- Job: carries a welding robot's foot on the sloping top of an upright pedestal.
- Datum: centre of the foot, on its contact face; x forward.
- Above: a flat foot 350 mm square and 25 mm thick, with 18 mm holes for M16 at x ±150, y ±150 and, for 12 mm locating pins, a round hole at x 158, y 0 and a slot along x at x -158, y 0.
- Below: a steel column of 400 mm square tube, 8 mm wall, its end cut at 15°. The cut end lies 23 mm under the datum and covers x -240 to 174, y ±200. It is closed, so nothing can be reached from below.
- Load: the robot's 280 kg and a tilting moment of about 3,700 N m, in any direction.
- The foot must sit flat, and the robot must return to the same place after removal.
- Indoors, weld spatter. 400 a year.

The column is weldable steel, so I make the top of S235 plate, laser cut and welded on. It measures 464 x 416 mm. That leaves an 8 mm ledge for the fillet weld at each side, 22 mm in front and 28 mm behind.

Welding pulls a plate out of flat. I therefore start with 25 mm and face the whole top to 23 mm after welding, and cut the threads and pin holes in that state too.

No nut can be held inside the column, so the four M16 holes are tapped through the plate. The tilting moment is worst across a corner, where it puts 3,700 / 0.424 = 8.7 kN on one bolt. The thread in 23 mm of plate holds that easily. Two reamed 12 mm holes, 14 mm deep, take the pins that bring the robot back to its place. A 240 mm hole in the middle saves about 8 kg and stays 32 mm clear of the pin holes.

The part in CadQuery (millimetres):

```python
"""Pedestal top. The origin lies on its underside, 23 mm under the datum; the foot stands on z = 23."""

import math
import cadquery as cq

DRILL_POINT = math.tan(math.radians(20)) / 2
FOOT_BOLTS = [(150, 150), (150, -150), (-150, 150), (-150, -150)]
FOOT_DOWEL_R = 158
PEDESTAL_HOLE = 240
PEDESTAL_SEAT, FOOT_DOWELS = 23, [(FOOT_DOWEL_R, 0), (-FOOT_DOWEL_R, 0)]  # faced, tapped and reamed after welding

part = (
    cq.Workplane("XY")
    .moveTo(-36, 0)
    .rect(464, 416)
    .extrude(PEDESTAL_SEAT)
    .edges("|Z")
    .fillet(24)
    .faces(">Z")
    .workplane(origin=(0, 0, 0))
    .hole(PEDESTAL_HOLE)
    .pushPoints(FOOT_BOLTS)
    .hole(16)
)

drill = (
    cq.Workplane("XZ")
    .polyline([(0, 0.5), (6, 0.5), (6, -14), (0, -14 - DRILL_POINT * 12)])
    .close()
    .revolve(360, (0, 0), (0, 1))
)
for x, y in FOOT_DOWELS:
    part = part.cut(drill.translate((x, y, PEDESTAL_SEAT)))

result = part
```
